- Joins the top of a leaning support tube to a level landing ring.
- Datum: where the tube's axis meets the ring's underside. The tube leans outward by 9° and ends 22.5 mm below the datum, along its axis.
- Tube: 22 mm outside, 18 mm bore. A 4.5 mm cross hole lies 20 mm from its end, turned 39° from the line between the stand's two legs, away from the ring's centre.
- Ring: 3 mm sheet with four countersunk M3 screws on a 20 × 20 mm square about the datum.
- A skirt under the ring passes 25 mm from the datum, on the side of the ring's centre.
- Load: 175 N down, when someone leans on the ring.
- A transport strap must hook on at the side away from the stand's other leg.
- Outdoors, knocked about. 240 a year.

The part has to turn a 9° lean into a level seat and offer a strap hook as well. Machined, that means angled set-ups. Sintered in PA12, the angle and the hook cost nothing extra.

A 17.6 mm plug reaches 34 mm into the tube, and a 40 mm collar sits on the tube's end. The collar carries the load: 175 N on the tube's 126 mm² of wall is 1.4 MPa, so the cross screw only stops the bracket from turning or lifting. The collar's 20 mm radius stays clear of the skirt.

Screws would soon strip threads in nylon, so there are pockets for brass inserts: four M3 in the top and one M4 in the plug, sunk below its surface so that the plug still slides in. The strap hook is 14 mm wide and hangs beside the tube, 2 mm clear of it.

CAD program (FreeCAD, mm):

```python
"""Right bracket."""

import math
import FreeCAD as App
import Part
from FreeCAD import Vector


def corners(a, b, x=0, y=0):
    return [(x + a, y + b), (x - a, y + b), (x - a, y - b), (x + a, y - b)]


CLEAR = {3: 3.4, 4: 4.5}
INSERT_LENGTH = {3: 4, 4: 6}
SINTER_FIT = 0.2
PLATE = 3
RING_Z = 655
TUBE_D = 22
TUBE_WALL = 2
TUBE_LEG = 184
TUBE_Z = 448
TUBE_LEAN = 9
TUBE_PIN = 20
TUBE_PIN_TURN = 39
BRACKET_H = RING_Z - PLATE - TUBE_Z
BRACKET_D, BRACKET_SCREWS = 40, corners(10, 10)


def outline(points):
    """A polygon in (x, z); a third number at a corner is its radius."""
    corner = [Vector(p[0], 0, p[1]) for p in points]
    spans = []
    for i, p in enumerate(points):
        here = corner[i]
        if len(p) < 3:
            spans.append((here, None, here))
            continue
        u = (corner[i - 1] - here).normalize()
        v = (corner[(i + 1) % len(corner)] - here).normalize()
        half = u.getAngle(v) / 2
        reach = p[2] / math.tan(half)
        middle = here + (u + v).normalize() * (p[2] / math.sin(half) - p[2])
        spans.append((here + u * reach, middle, here + v * reach))
    edges = []
    for i, (start, middle, end) in enumerate(spans):
        if middle is not None:
            edges.append(Part.Arc(start, middle, end).toShape())
        edges.append(Part.LineSegment(end, spans[(i + 1) % len(spans)][0]).toShape())
    return Part.Face(Part.Wire(edges))


def insert_holes(shape, places, axis, d, depth, lead=0):
    """Holes for threaded inserts; axis points out of the part, lead extends the bore outwards."""
    for place in places:
        bore = Part.makeCylinder((d + 1) / 2, INSERT_LENGTH[d] + 0.5 + lead, place + axis * lead, axis * -1)
        shape = shape.cut(bore)
        shape = shape.cut(Part.makeCylinder(CLEAR[d] / 2, depth, place, axis * -1))
    return shape


BRACKET_LEAN = App.Placement(Vector(), App.Rotation(Vector(1, 0, 0), TUBE_LEAN)) * App.Placement(
    Vector(0, 0, -BRACKET_H / math.cos(math.radians(TUBE_LEAN))), App.Rotation())
PLUG_R = TUBE_D / 2 - TUBE_WALL - SINTER_FIT

# plug and head, along the tube
part = outline([
    (0, TUBE_LEG - 34),
    (PLUG_R - 1, TUBE_LEG - 34),
    (PLUG_R, TUBE_LEG - 32),
    (PLUG_R, TUBE_LEG),
    (BRACKET_D / 2, TUBE_LEG, 2),
    (BRACKET_D / 2, TUBE_LEG + 30),
    (0, TUBE_LEG + 30),
]).revolve(Vector(), Vector(0, 0, 1), 360)
part.rotate(Vector(), Vector(0, 0, 1), 17.5)  # hides the seam of the rounded edge in the tab

tab = [(13, 4), (19, 4), (21, -7, 8), (27, -15, 1), (20, -17, 4), (13, -9, 6)]  # for the transport strap
strap_tab = outline([(p[0], TUBE_LEG + p[1], *p[2:]) for p in tab]).extrude(Vector(0, 14, 0))
strap_tab.translate(Vector(0, -7, 0))
part = part.fuse(strap_tab)

# pin through the tube wall
turn = math.radians(TUBE_PIN_TURN)
pin_axis = Vector(math.cos(turn), -math.sin(turn), 0)
pin = Vector(0, 0, TUBE_LEG - TUBE_PIN) + pin_axis * (PLUG_R - 0.5)
part = insert_holes(part, [pin], pin_axis, 4, 11, lead=1.5)

# lean the bracket and level its top
part = part.transformed(BRACKET_LEAN.toMatrix())
part = part.cut(Part.makeBox(100, 100, 50, Vector(-50, -50, 0)))
part = insert_holes(part, [Vector(x, y, 0) for x, y in BRACKET_SCREWS], Vector(0, 0, 1), 3, 9)

result = part
Part.show(result)
```
